On the hull of an outdoor robot stand two plastic antenna posts, 57 mm across and about 230 mm tall. Each needs a firm seat in an open corner of the steel frame. Measured from the post's axis, a rail's face lies 32 mm inboard, the side wall's flange ends 22 mm outboard, and the front wall's flange ends 21 mm ahead; behind, it is open. The tops of both flanges lie level with the seat. Two M5 screws come up from below, 16 mm inboard and outboard of the axis. The antenna's M8 stud reaches 8 mm below the seat on the axis. Someone may lean on the post's top with 100 N. Sixty seats a year.

Three sides of the corner are given, so the seat is a flat plate that fills it and is welded between rail and wall. Only the rear edge is free. I put it 36 mm behind the axis, which carries the post's 28.5 mm radius with 7.5 mm to spare. Up to that edge the corner measures 57 x 54 mm. A plate of that size has no gap, and with ordinary cutting and folding tolerances it may not drop in. So mine stays 0.25 mm clear of the rail, 0.25 mm clear of the side wall's flange and 0.5 mm clear of the front one, and measures 56.5 x 53.5 mm. The welds bridge these gaps. The post's rim reaches 6.5 mm over the side wall's flange and 7.5 mm over the front one, so no bead may stand proud there. The closed hull leaves no room to turn a torch under the plate, so the seams are welded from above and ground flush.

It is laser-cut from 6 mm S235. A push of 100 N at 230 mm makes 23 N m. The post tips on its rim, 28.5 mm from the screws, and they pull about 810 N. Even if all of that acted at mid-span, the plate would see under 40 MPa.

The screw holes are 5.5 mm. A 9 mm hole on the axis lets the antenna stud through, and its end stands 2 mm proud below. The plate is flat and plain, so turned over it serves the other side.

The part in FreeCAD (millimetres):

```python
"""Post pad."""

import FreeCAD as App
import Part
from FreeCAD import Vector

BOTH = (1, -1)
CLEAR = {3: 3.4, 4: 4.5, 5: 5.5, 6: 6.6, 8: 9, 10: 11}  # clearance holes
WALL = 3
PLATE = 6
FLANGE_Y = 252
STRIP_X = 546
RAIL_Y = 195
POST_X, POST_Y = 517, 230
PAD_GAP = 0.5  # the plate is so much smaller than its corner each way, so that it drops in
PAD_X = (POST_X - 36, STRIP_X - 8 - PAD_GAP)
PAD_Y = (RAIL_Y + WALL + PAD_GAP / 2, FLANGE_Y - PAD_GAP / 2)
POST_SCREW_Y = 16


def drill(shape, places, d, depth):
    """Holes that go down from each place; one at a screw's own diameter is tapped."""
    return shape.cut([Part.makeCylinder(d / 2, depth, place, Vector(0, 0, -1)) for place in places])


(back, front), (near, far) = PAD_X, PAD_Y
pad = Part.makeBox(front - back, far - near, PLATE, Vector(back - POST_X, near - POST_Y, -PLATE))
pad = drill(pad, [Vector(0, s * POST_SCREW_Y, 0) for s in BOTH], CLEAR[5], PLATE)
pad = drill(pad, [Vector(0, 0, 0)], 9, PLATE)

result = pad
Part.show(result)
```
